A technician pulls a power module out of its shelf with this part, which also holds the module in. Datum: pivot axis; rearward and up positive; mm.

- Pivot 4 diameter; 1.9 between carrier plate and pivot head.
- Fixed stop pin, 4 diameter, at 7.78 rearward, 7.78 up. Swing: 45 degrees, top forward.
- Shelf floor 7.1 below the pivot. Its slot, 2.2 wide and 7 long, has its front edge 10.8 rearward; reach at most 9.6 down. Opening must free the slot; closing must draw the module at least 1 home.
- A module pushed in with the handle shut must not jam on the shelf's lip.
- Front face 5.2 ahead of the pivot; stand at most 10 beyond it when shut. Top limit 32.3 up; rear limit 26.
- A lock blocks the front edge, 4.4 ahead, from 27.8 to 32.2 up.
- Pull: 80 N at the grip.
- 100,000 a year.

Everything happens in one plane 1.9 mm wide, so the handle is a flat blank of 1.8 mm S235 steel, pierced, blanked, tumbled and coated black. Grip and tongue in one piece mean that in the shelf it cannot shut unless the tongue finds the slot.

The tongue's front face is 10.8 mm rearward and its end 9.3 mm down. After 11 degrees the end is at 10.8 sin 11° − 9.3 cos 11° = −7.07, just clear of the floor, and has moved 1.6 mm back. Closing reverses that and draws the module home. A 27 degree ramp behind the tongue lets the lip lift it.

An arc slot at 11 mm radius meets the stop pin at both ends of the swing. The eye is 4.2 mm.

The finger loop stands 7.8 mm ahead of the face, with bars about 2.4 to 3 mm wide. The 80 N pull is to be tested, both with the handle open and with it locked shut.

The part in FreeCAD (millimetres):

```python
"""Handle."""

from math import cos, degrees, hypot, radians, sin, sqrt, tan

import FreeCAD as App
import Part
from FreeCAD import Vector

LEVER_T, HANDLE_R, EYE_R, EYE, HANDLE_AT, SWING = 1.8, 1, 4.2, 4.2, (5.2, 9.3), 45
TONGUE_Y, TONGUE_Z, TONGUE_R = 10.8, -HANDLE_AT[1], 0.5  # stands 2.2 out; its front face bears on the edge of the shelf's slot
RAMP_Y, RAMP = (12.6, 18.5), 27  # on the tongue's back: the shelf's lip lifts it
RAMP_END = (RAMP_Y[1], TONGUE_Z + (RAMP_Y[1] - RAMP_Y[0]) * tan(radians(RAMP)))
HANDLE_HEEL = [(TONGUE_Y, -6), (TONGUE_Y, TONGUE_Z), (RAMP_Y[0], TONGUE_Z), RAMP_END, (16.2, 3), (12, 11.5), (5.4, 15.5)]  # tongue and stop slot
HANDLE_OUTLINE = [(0, -EYE_R), *HANDLE_HEEL, (2.6, 31.5), (-4.2, 31.5), (-4.2, 27.3), (-13, 21.2), (-13, 12), (-4.2, 6), (-EYE_R, 0)]
HANDLE_WINDOW = [(1.5, 8.5), (2.6, 14), (1, 25), (-3.4, 25), (-10.4, 19.9), (-10.4, 13.4), (-3.2, 8.5)]
STOP_R, STOP_ANGLE, STOP_SLOT = 11, 45, 4.4  # the slot's ends stop the handle on a pin
RIVET_D = 4


def polar(r, angle):
    return Vector(0, r * cos(radians(angle)), r * sin(radians(angle)))


def plate(wire):
    return Part.Face(wire).extrude(Vector(LEVER_T, 0, 0))


def edges_along_x(shape):
    return [edge for edge in shape.Edges if edge.BoundBox.XLength > LEVER_T / 2]


def is_bite(edge):
    c = edge.CenterOfMass
    return hypot(c.y - TONGUE_Y, c.z - TONGUE_Z) < 0.01


def is_corner(edge):
    """A corner of the outline, but not the tongue's bite or the ends of the eye's arc."""
    c = edge.CenterOfMass
    return abs(c.y) > 0.01 and abs(c.z) > 0.01 and not is_bite(edge)


def stop_slot():
    short = degrees((STOP_SLOT - RIVET_D) / 2 / STOP_R)  # the pin has play at the slot's sides only
    start, end = STOP_ANGLE - SWING + short, STOP_ANGLE - short
    middle = (start + end) / 2
    inner, outer = STOP_R - STOP_SLOT / 2, STOP_R + STOP_SLOT / 2
    start_tip = polar(STOP_R, start) + polar(STOP_SLOT / 2, start - 90)
    end_tip = polar(STOP_R, end) + polar(STOP_SLOT / 2, end + 90)
    arcs = [
        Part.Arc(polar(outer, start), polar(outer, middle), polar(outer, end)),
        Part.Arc(polar(outer, end), end_tip, polar(inner, end)),
        Part.Arc(polar(inner, end), polar(inner, middle), polar(inner, start)),
        Part.Arc(polar(inner, start), start_tip, polar(outer, start)),
    ]
    return plate(Part.Wire([arc.toShape() for arc in arcs]))


def handle_blank():
    """Grip, eye and tongue in one: the handle shuts only when the tongue has dropped into the shelf's slot."""
    points = [Vector(0, y, z) for y, z in HANDLE_WINDOW]
    window = plate(Part.makePolygon(points + points[:1]))
    window = window.makeFillet(HANDLE_R, edges_along_x(window))

    points = [Vector(0, y, z) for y, z in HANDLE_OUTLINE]
    eye_arc = Part.Arc(points[-1], Vector(0, -EYE_R / sqrt(2), -EYE_R / sqrt(2)), points[0])
    blank = plate(Part.Wire(Part.makePolygon(points).Edges + [eye_arc.toShape()]))
    blank = blank.makeFillet(HANDLE_R, [edge for edge in edges_along_x(blank) if is_corner(edge)])
    blank = blank.makeFillet(TONGUE_R, [edge for edge in edges_along_x(blank) if is_bite(edge)])

    eye = Part.makeCylinder(EYE / 2, LEVER_T, Vector(0, 0, 0), Vector(1, 0, 0))
    return blank.cut(eye).cut(window).cut(stop_slot())


result = handle_blank()
Part.show(result)
```
